Design the shaft of a 400 W servo motor. Positions are measured from the mounting face, rearwards positive.

- Output end: plain 14 h6, from −30, for a coupling. It leaves through a 17.6 mm hole between −3 and −1.2.
- Front bearing 17 × 35 × 10 from 0.5; inner ring 22.8 outside.
- Rotor core, bore 20, from 15.5 to 55.4, with a 3 mm ring of the same bore at each end.
- Rear bearing 10 × 26 × 8 from 67; inner ring 15.1 outside.
- Encoder hub, bore 8 and 7.9 deep, against the rear bearing at 75; an M3 screw draws it on.
- Loads: 245 N sideways and 98 N axial at the output end, 3.8 N m peak, up to 6,000 rpm.
- The side load stands still while the shaft turns.
- 100,000 a year.

Everything has to slide on from one end or the other, so the diameters fall both ways from a single 22 mm collar. The front bearing stops on one side of it and the rotor on the other.

C45, turned from both ends and ground between its centres, is strong enough. At the 14 mm section by the shoulder, 245 N × 26.8 mm gives 24 MPa in bending, and 3.8 N m adds 7 MPa in shear.

The bearing journals are 0.004 mm over size, because a stationary load would make a loose inner ring creep. The rotor seat is 20.03 mm for a press fit. Behind it an 18.6 mm neck lets the core pass freely, then a 14 mm collar stops the rear bearing on its inner ring only.

The 17 mm journal runs forward into the housing's hole and leaves a 0.3 mm gap. The 8.02 mm stub ends 0.3 mm short of the hub's floor, so the M3 screw pulls the hub onto the bearing.

The model, in FreeCAD:

```python
"""Shaft."""

import math

import FreeCAD as App
import Part
from FreeCAD import Vector

SHAFT_D = 14
SHAFT_OUT = 30
CENTRE_MOUTH = 4.2
CENTRE_D = 2
CENTRE_DEEP = 4.5
LEAD_IN = 0.4
FRONT_BEARING = (17, 35, 10, 22.8)
REAR_BEARING = (10, 26, 8, 15.1)
FRONT_FLOOR = -1.2
WAVE_HIGH = 1.7
FRONT_BEARING_AT = FRONT_FLOOR + WAVE_HIGH
REAR_BEARING_AT = 67
REAR_FLOOR = REAR_BEARING_AT + REAR_BEARING[2]
SHEET_T = 0.35
SHEETS = 114
STACK = SHEETS * SHEET_T
STACK_AT = 15.5
STACK_END = STACK_AT + STACK
YOKE_BORE = 20
SEAT_D = YOKE_BORE + 0.03
BALANCE_T = 3
COLLAR_D = 22
NECK_D = 18.6
REAR_COLLAR_D = 14
SHOULDER_AT = -3.2
JOURNAL_TIGHT = 0.004  # k5
STUB_D, HUB_TIGHT = 8, 0.02
STUB_END = 82.6
STUB_TAP = 8


def half_section(*points):
    """The section of a round piece from (radius, z) corners."""
    corners = [Vector(r, 0, z) for r, z in points]
    return Part.Face(Part.makePolygon(corners + corners[:1]))


def shaft_steps():
    """Diameter and end of each step, from the output end."""
    return [(SHAFT_D - 0.005, SHOULDER_AT), (FRONT_BEARING[0] + JOURNAL_TIGHT, FRONT_BEARING_AT + FRONT_BEARING[2]),
            (COLLAR_D, STACK_AT - BALANCE_T), (SEAT_D, STACK_END + BALANCE_T + LEAD_IN), (NECK_D, REAR_BEARING_AT - 1),
            (REAR_COLLAR_D, REAR_BEARING_AT), (REAR_BEARING[0] + JOURNAL_TIGHT, REAR_FLOOR - 0.3), (STUB_D + HUB_TIGHT, STUB_END)]


def shaft_outline():
    """(radius, z) along the shaft, with a lead-in on the outer corner of each step."""
    steps = shaft_steps()
    points = [(steps[0][0] / 2 - LEAD_IN, -SHAFT_OUT), (steps[0][0] / 2, LEAD_IN - SHAFT_OUT)]
    for (d, z), (following, _) in zip(steps, steps[1:] + [(0, 0)]):
        a, b = d / 2, following / 2
        points += [(a, z), (b - LEAD_IN, z), (b, z + LEAD_IN)] if b > a else [(a, z - LEAD_IN), (a - LEAD_IN, z), (b, z)]
    return points


def centre_hole(radius, depth, at, direction):
    """A flat-bottomed hole with a 60 degree countersink at its mouth."""
    mouth = CENTRE_MOUTH / 2
    drill = Part.makeCylinder(radius, depth, at, direction)
    sink = Part.makeCone(mouth, 0, mouth / math.tan(math.radians(30)), at, direction)
    return drill.fuse(sink)


shaft = half_section((0, -SHAFT_OUT), *shaft_outline()).revolve(Vector(0, 0, 0), Vector(0, 0, 1), 360)
# centre hole DIN 332 A2
shaft = shaft.cut(centre_hole(CENTRE_D / 2, CENTRE_DEEP, Vector(0, 0, -SHAFT_OUT), Vector(0, 0, 1)))
# centre hole with M3
shaft = shaft.cut(centre_hole(1.5, STUB_TAP + 1, Vector(0, 0, STUB_END), Vector(0, 0, -1)))

result = shaft
Part.show(result)
```
